- The tube that stays in the vein: 1.1 mm outside, reaching 33 mm forward of the hub's nose, which is the datum.
- A 0.7 mm needle runs through it during insertion. The needle's crimp, 0.84 wide, starts 32 mm ahead of the nose and must draw out rearward.
- The front end must enter skin with the needle and not peel back.
- Behind the nose, the tube is held on a steel stem that starts 3.4 mm back and tapers from 1.1 to 1.2 over 2 mm, then flares. The hub squeezes it from outside; no glue.
- Pull: 5 N. Water flow: 55 ml/min or more at 1 m head.
- Must show on X-ray. Blood and drugs touch it for 96 hours.
- 20 million a year.

FEP is slippery and stiff enough to keep a thin wall open, and it can be extruded with barium sulphate stripes.

The crimp sets the bore: 0.85 lets 0.84 pass and leaves a wall of 0.125. The section is 0.383 mm², so 5 N gives 13 MPa. The bore is also what keeps the flow up.

Tube is cut to length and both ends are formed warm. At the front, the bore closes to 0.7 for 0.5 mm and hugs the needle. It is back to 0.85 just where the crimp starts. The outside tapers over 1 mm to a 0.8 edge, so skin meets a ramp. A longer, gentler ramp makes the tip too weak: at 2.2 mm, the wall 1 mm behind the edge, where the bore is back to 0.85, would be only 0.043 and the section 0.121 mm². There 5 N would give 41 MPa, and FEP breaks at 20 to 30, so the tip could fold in the skin or tear off in the vein. The 1 mm taper leaves a wall of 0.125 there and the same 13 MPa as in the plain tube. Half a millimetre nearer the edge it is 15 MPa. Only in the front 0.3 mm would 5 N pass 20 MPa, and there is hardly any tube ahead of that to pull on.

The rear end is belled onto the stem and a short way up its flare. Stretched there, the wall keeps its area and thins to about 0.10 on the stem and 0.08 at its end on the flare, which the hub's seat must allow for.

The part in FreeCAD (millimetres):

```python
"""Catheter. Origin at the hub's nose. The tip is drawn down on the needle, and the rear end lies stretched on the bushing."""

from math import hypot
import FreeCAD as App
import Part
from FreeCAD import Vector

NOSE_X = -15.2
CATHETER_D, CATHETER_BORE, CATHETER_L, TIP_L = 1.1, 0.85, 33.0, 1.0  # the outside is full again where the bore is; a longer taper thins the wall there
FLARE_L = 0.3
FLARE_GRIP = 0.01
BUSH_X = -11.8
BUSH_STEM = 2.0
BUSH_CONE = 1.4
BUSH_D = (1.1, 1.2)
BUSH_RIM = 2.8
NEEDLE_D = 0.7


def funnel(grow, length):
    """The bushing's outside as (along, radius), from the tip of its tapered stem to length up the funnel, grown by grow."""
    tip, root = (d / 2 + grow for d in BUSH_D)
    return [(0, tip), (BUSH_STEM, root), (BUSH_STEM + length, root + (BUSH_RIM - BUSH_D[1]) / 2 * length / BUSH_CONE)]


def flare(x):
    """The catheter's inside and outside on a bushing at x; stretched, its wall keeps its area."""
    inner = [(x + along, r) for along, r in funnel(-FLARE_GRIP, FLARE_L)]
    return inner, [(along, hypot(r, (CATHETER_D**2 - CATHETER_BORE**2) ** 0.5 / 2)) for along, r in inner]


r, bore, tip, at = CATHETER_D / 2, CATHETER_BORE / 2, -CATHETER_L, BUSH_X - NOSE_X
inner, outer = flare(at)
points = [(tip, NEEDLE_D / 2), (tip + 0.5, NEEDLE_D / 2), (tip + 1, bore), (at - 0.5, bore), *inner,
          *outer[::-1], (at - 0.5, r), (tip + TIP_L, r), (tip, NEEDLE_D / 2 + 0.05)]
profile = Part.makePolygon([Vector(x, y, 0) for x, y in points + points[:1]])
catheter = Part.Face(profile).revolve(Vector(0, 0, 0), Vector(1, 0, 0), 360)

result = catheter
Part.show(result)
```
